This right front corner block of a folding hand cart joins a side rail, a crossmember and the hinged toe plate; sizes run from the point where the toe hinge crosses the rail's axis. The 22 mm rail starts 11 mm in front and has a 5.1 mm hole underneath, 26 mm behind; the crossmember, 27 × 17 mm inside, ends 14.6 mm inboard, centred 24 mm behind, with a 5.1 mm hole below at 35 mm inboard; 8 mm pins run crosswise through the datum and at 55 mm behind, 18 mm down, where a wheel mount with 35 mm of inside width closes round the block from 45 mm behind. The toe plate's side turns on the front pin 27.5 mm outboard, and that pin's tail is set 22 mm inboard. The open toe plate leans 4.5° past upright, 17 mm in front, and its heel presses 24 to 38 mm below the hinge with up to 77 N m, when the load stands on one side; a 14 × 2.9 mm nylon detent leaf lies crosswise 29 mm below, tilted 9°, and dips 2 mm at its outer end; 20,000 a year.

Pins, rail, tube and leaf meet here from three directions, so I mould the block in one shot. Glass-filled nylon carries the heel: 77 N m at about 31 mm is 2.5 kN, or some 5.2 MPa on the 14 mm high face. The block is hollow behind it, and the 2.5 mm steel plate, about ten times as stiff as the face's own wall, bridges the hollow; so the force runs into the inner wall, a rib and the cheek. Less the leaf's slots these offer about 100 mm², which makes 25 MPa, about a quarter of what moist PA6-GF30 bears. That face leans 4.5° to lie flat on the plate.

The rail drops into a cradle that is open upward and to the back, and a blind rivet holds it from below. A hollow spigot, 26.4 × 16.8 mm and 33 mm long, enters the crossmember.

Behind the cradle a tongue 29 mm wide reaches into the wheel mount. An 18 mm sleeve runs from wall to wall of the tongue round the rear pin, so the mount's rolling moment is spread over its full width. With the draft, the inner wall thins from 3 mm under the cradle to 2.4 mm at its foot, and the outer cheek from 4.6 mm at the hinge to 3.8 mm. The leaf's stem snaps through the inner wall, and a slot in the cheek leaves its free end room to dip.

The model, in FreeCAD:

```python
"""Hinge block R. Carries the rail's end, the toe plate's pin, heel and detent, the crossmember and the rear pin, which holds the wheel mount and a lever (hence LEVER_Y and LEVER_Z)."""

import math
import FreeCAD as App
import Part
from FreeCAD import Vector

SIDES = (1, -1)  # right, left
DRAFT = 1.0  # moulded walls, degrees
CORE_DRAFT = 0.6  # ribs, bores and deep cores
PIN_SEAT = 8.1
SIDE_PLAY = 0.2
SPOT_D = 15  # boss beside the toe plate's side; 1 mm less where the pin's tail is set
WHEEL_PIN = 52
RIVET_HOLE = 5.1
RAIL_X = 160
RAIL_Z = 175
RAIL_D = 22
RAIL_FROM = 8
CROSS_Y = 43
CROSS_W = 30
CROSS_H = 20
CROSS_WALL = 1.5
CROSS_RIVET_X = 125
BLOCK_RIVET_Y = 45
TOE_Y, TOE_LEAN, TOE_T, TOE_BACK = 19, 4.5, 2.5, 17
TOE_X = 190
CLICK_W, CLICK_T, CLICK_R, CLICK_ANGLE, CLICK_LIFT = 14, 2.9, 29, 9, 2  # its rear edge lies at this radius and angle under the pivot
CLICK_RIB = (-8.1, -4.5)
CLICK_GRIP = 0.06
CLICK_STEM = 10.6
BLOCK_IN, BLOCK_OUT, BLOCK_TOP, BLOCK_HEEL, BLOCK_NOSE = -14.5, 26, 9, -38, -15.5
BLOCK_WALL, BLOCK_CHEEK, HEEL_TOP = 3, 4.2, -24
CHEEK_END, BLOCK_END, BLOCK_RIVET_SEAT = 11, 44.5, -15
TONGUE_END, TONGUE_DEPTH, TONGUE_BOSS_D = 64.5, -27.4, 18  # inside the wheel mount
SPIGOT_LENGTH, SPIGOT_WALL = 33, 3.7
LEVER_Y = 74
LEVER_Z = 157


def cos(degrees):
    return math.cos(math.radians(degrees))


def tan(degrees):
    return math.tan(math.radians(degrees))


def outline(corners, inset=0.0, z=0.0):
    """The edges through corners (u, v) or (u, v, radius) at height z, drawn in by inset all round."""
    points = [Vector(c[0], c[1], z) for c in corners]
    hand = math.copysign(1, sum(a.cross(b).z for a, b in zip(points, points[1:] + points[:1])))
    ends = []
    for k, corner in enumerate(corners):
        before = (points[k] - points[k - 1]).normalize()
        after = (points[(k + 1) % len(points)] - points[k]).normalize()
        turn = math.atan2(before.cross(after).z, before.dot(after))
        left = Vector(0, 0, 1).cross(before + after).normalize()
        tip = points[k] + left * (hand * inset / math.cos(turn / 2))
        if len(corner) < 3 or not corner[2]:
            ends.append((tip, None, tip))
            continue
        radius = corner[2] - inset * hand * math.copysign(1, turn)
        reach = radius * math.tan(abs(turn) / 2)
        middle = tip + left * math.copysign(radius / math.cos(turn / 2) - radius, turn)
        ends.append((tip - before * reach, middle, tip + after * reach))
    edges = []
    for (start, middle, end), following in zip(ends, ends[1:] + ends[:1]):
        if middle is not None:
            edges.append(Part.Arc(start, middle, end).toShape())
        if (following[0] - end).Length > 1e-6:
            edges.append(Part.LineSegment(end, following[0]).toShape())
    return edges


def rect(u0, u1, v0, v1, radius=0):
    return [(u0, v0, radius), (u1, v0, radius), (u1, v1, radius), (u0, v1, radius)]


def level(z):
    """Sketch plane (x, y) at a height."""
    return App.Placement(Vector(0, 0, z), App.Rotation())


def side(x):
    """Sketch plane (y, z); heights run along +x."""
    return App.Placement(Vector(x, 0, 0), App.Rotation(Vector(1, 1, 1), 120))


def front(y):
    """Sketch plane (x, z); heights run along -y."""
    return App.Placement(Vector(0, y, 0), App.Rotation(Vector(1, 0, 0), 90))


def wall(a, b):
    """The face between an edge and its drawn-in copy: a plane or a piece of a cone."""
    a0, a1 = a.valueAt(a.FirstParameter), a.valueAt(a.LastParameter)
    b0, b1 = b.valueAt(b.FirstParameter), b.valueAt(b.LastParameter)
    if isinstance(a.Curve, Part.Circle):
        angle = math.degrees(a.LastParameter - a.FirstParameter)
        return Part.LineSegment(a0, b0).toShape().revolve(a.Curve.Center, a.Curve.Axis, angle)
    return Part.Face(Part.makePolygon([a0, a1, b1, b0, a0]))


def prism(plane, corners, *heights, draft=DRAFT):
    """A profile extruded from the plane by one height, or by one to each side; the walls lean in by the draft."""
    solids = []
    for height in heights:
        near = outline(corners)
        base = Part.Face(Part.Wire(near))
        if draft:
            far = outline(corners, abs(height) * tan(draft), height)
            faces = [base, Part.Face(Part.Wire(far))] + [wall(a, b) for a, b in zip(near, far)]
            solid = Part.makeSolid(Part.makeShell(faces))
        else:
            solid = base.extrude(Vector(0, 0, height))
        solids.append(solid.transformed(plane.toMatrix()))
    return solids[0].fuse(solids[1]) if solids[1:] else solids[0]


def rod(plane, u, v, diameter, height, draft=0):
    """A round boss or bore from the plane, narrowing by the draft."""
    radius, length = diameter / 2, abs(height)
    foot, way = Vector(u, v, 0), Vector(0, 0, math.copysign(1, height))
    if draft:
        solid = Part.makeCone(radius, radius - length * tan(draft), length, foot, way)
    else:
        solid = Part.makeCylinder(radius, length, foot, way)
    return solid.transformed(plane.toMatrix())


def saddle(radius, reach, draft=DRAFT):
    """A circle that runs on up along v to reach, widening by the draft: a seat or boss that leaves the mould."""
    near, far = radius / cos(draft) - radius * tan(draft), radius / cos(draft) + reach * tan(draft)
    return [(-far, reach), (-near, -radius, radius), (near, -radius, radius), (far, reach)]


SPIGOT_W, SPIGOT_H = CROSS_W - 2 * CROSS_WALL - 0.6, CROSS_H - 2 * CROSS_WALL - 0.2


def block_seat():
    """The hinge block's cradle for the rail, open upward and to the back."""
    rail_end = RAIL_FROM - TOE_Y - 0.3
    seat = prism(front(BLOCK_NOSE), saddle(RAIL_D / 2, BLOCK_TOP + 1), -2 * TONGUE_END, draft=0)
    return seat.common(prism(level(-RAIL_D / 2 - 1), rect(-RAIL_D, RAIL_D, rail_end, 2 * TONGUE_END), RAIL_D + 1, draft=-CORE_DRAFT))


def spigot_core():
    """The hollow of the spigot, open at its end."""
    y, w, h = CROSS_Y - TOE_Y, SPIGOT_W / 2 - BLOCK_WALL, SPIGOT_H / 2 - SPIGOT_WALL
    return prism(side(BLOCK_IN - SPIGOT_LENGTH), rect(y - w, y + w, -h, h, 2), SPIGOT_LENGTH - 0.5, draft=CORE_DRAFT)


CLICK_PLANE = (App.Placement(Vector(0, 0, 0), App.Rotation(Vector(1, 0, 0), CLICK_ANGLE))
               * App.Placement(Vector(0, (CLICK_T - CLICK_W) / 2, -CLICK_R), App.Rotation()))  # the leaf's middle, from the toe pivot


def click_room():
    """The seat of the leaf's stem in the wall and the rib, and the slot in the cheek that guides it as it bends down."""
    stem, grip = CLICK_STEM / 2 + 0.05, (CLICK_T - CLICK_GRIP) / 2
    w, t = CLICK_W / 2 + SIDE_PLAY, CLICK_T / 2 + SIDE_PLAY
    return [prism(CLICK_PLANE * side(BLOCK_IN - 0.5), rect(-stem, stem, -grip, grip), BLOCK_OUT, draft=0),
            prism(CLICK_PLANE * side(BLOCK_OUT - BLOCK_CHEEK - 1), rect(-w, w, -t - CLICK_LIFT, t, 1.5), BLOCK_CHEEK + 2, draft=0)]


def sleeve_cell(s):
    """The hollow in one side of the tongue, between the cradle and the sleeve."""
    y, z = LEVER_Y - TOE_Y, LEVER_Z - RAIL_Z
    cell = prism(side(-s * (BLOCK_IN - 0.5)), rect(y - TONGUE_BOSS_D / 2 + 1, y + TONGUE_BOSS_D / 2 - 2.5, z + 3, -5, 1), s * (BLOCK_IN + 6))
    cell = cell.cut(rod(side(0), y, z, PIN_SEAT + 2 * BLOCK_WALL + 1, -2 * s * BLOCK_IN))
    return cell.cut(rod(front(0), 0, 0, RAIL_D + 2 * BLOCK_WALL, -2 * TONGUE_END))


def heel(z):
    return -TOE_BACK / cos(TOE_LEAN) - z * tan(TOE_LEAN), z


rivet_y, cross_y, spigot_end = BLOCK_RIVET_Y - TOE_Y, CROSS_Y - TOE_Y, BLOCK_IN - SPIGOT_LENGTH
spigot_w, spigot_h, lever = SPIGOT_W / 2, SPIGOT_H / 2, (LEVER_Y - TOE_Y, LEVER_Z - RAIL_Z)
inside, first, cradle = -BLOCK_IN - BLOCK_WALL + 0.2, heel(BLOCK_HEEL)[0] + BLOCK_WALL + 0.3, RAIL_D / 2 + BLOCK_WALL + 0.6

room = prism(level(BLOCK_HEEL), [(-inside, first), (BLOCK_OUT - BLOCK_CHEEK, first), (BLOCK_OUT - BLOCK_CHEEK, CHEEK_END - 0.5),
                                 (inside, CHEEK_END + 10.5), (inside, TONGUE_END + 2), (-inside, TONGUE_END + 2)],
             BLOCK_TOP - BLOCK_WALL - BLOCK_HEEL, draft=CORE_DRAFT)
room = room.cut(prism(front(BLOCK_NOSE), saddle(cradle, BLOCK_TOP), -2 * TONGUE_END, draft=0))
room = room.cut(rod(level(-RAIL_D / 2), 0, rivet_y, 10.5, BLOCK_RIVET_SEAT + RAIL_D / 2, draft=DRAFT))
room = room.cut(prism(level(0), rect(CLICK_RIB[0] - 0.3, CLICK_RIB[1] + 0.3, first - 1, CHEEK_END - 2), BLOCK_HEEL + 1, draft=CORE_DRAFT))
# a sleeve from wall to wall takes the lever's pin, and with it the wheel's rolling moment
room = room.cut(prism(side(BLOCK_IN) * App.Placement(Vector(lever[0], lever[1], 0), App.Rotation()),
                      saddle(TONGUE_BOSS_D / 2, -lever[1] / 2), -2 * BLOCK_IN, draft=0))

block = prism(level(0), [(BLOCK_IN, BLOCK_NOSE - 1), (BLOCK_OUT, BLOCK_NOSE - 1), (BLOCK_OUT, CHEEK_END, 6),
                         (-BLOCK_IN, CHEEK_END + 12), (-BLOCK_IN, TONGUE_END, 2), (BLOCK_IN, TONGUE_END, 2)], BLOCK_TOP, BLOCK_HEEL, draft=CORE_DRAFT)
block = block.common(prism(side(-400), [(BLOCK_NOSE + 2, BLOCK_TOP), (BLOCK_NOSE, 0), heel(HEEL_TOP), (*heel(BLOCK_HEEL), 1), (8, BLOCK_HEEL, 6), (22, TONGUE_DEPTH, 6),
                                        (TONGUE_END + 1, TONGUE_DEPTH), (TONGUE_END + 1, 2), (BLOCK_END + 1, 2), (BLOCK_END - 0.8, BLOCK_TOP)], 800, draft=0))
block = block.cut(room)
for x, s in ((BLOCK_OUT, 1), (BLOCK_IN, -1)):  # the heel's corners clear the plate's bends
    block = block.cut(prism(App.Placement(Vector(0, 0, 0), App.Rotation(Vector(1, 0, 0), TOE_LEAN)),
                            [(x - 3 * s, -TOE_BACK - 1), (x + s, -TOE_BACK - 1), (x + s, 3 - TOE_BACK)], 2 * BLOCK_HEEL, draft=0))
block = block.fuse(rod(side(BLOCK_OUT - 1), 0, 0, SPOT_D, TOE_X - TOE_T - SIDE_PLAY - RAIL_X - BLOCK_OUT + 1))
block = block.fuse(rod(side(BLOCK_IN + 1), 0, 0, SPOT_D - 1, TOE_X - WHEEL_PIN - RAIL_X - BLOCK_IN - 1, draft=DRAFT))
# spigot that enters the crossmember
block = block.fuse(prism(level(0), rect(spigot_end, BLOCK_IN + 2, cross_y - spigot_w, cross_y + spigot_w, 1.5), spigot_h, -spigot_h, draft=2))
block = block.removeSplitter()
for s in SIDES:
    block = block.cut(prism(front(cross_y - CROSS_W / 2),
                            [(spigot_end - 1, s * (spigot_h - 2)), (spigot_end + 2, s * (spigot_h + 1)), (spigot_end - 1, s * (spigot_h + 1))], -CROSS_W, draft=0))
for hollow in [spigot_core(), block_seat(), *click_room(), *map(sleeve_cell, SIDES)]:
    block = block.cut(hollow)
block = block.cut(rod(level(0), CROSS_RIVET_X - RAIL_X, cross_y, RIVET_HOLE, -CROSS_H))
block = block.cut(rod(level(0), 0, rivet_y, RIVET_HOLE, BLOCK_HEEL))
block = block.cut(rod(side(-WHEEL_PIN), 0, 0, PIN_SEAT, 2 * WHEEL_PIN))
block = block.cut(rod(side(-WHEEL_PIN), *lever, PIN_SEAT, 2 * WHEEL_PIN))

result = block.removeSplitter()
Part.show(result)
```
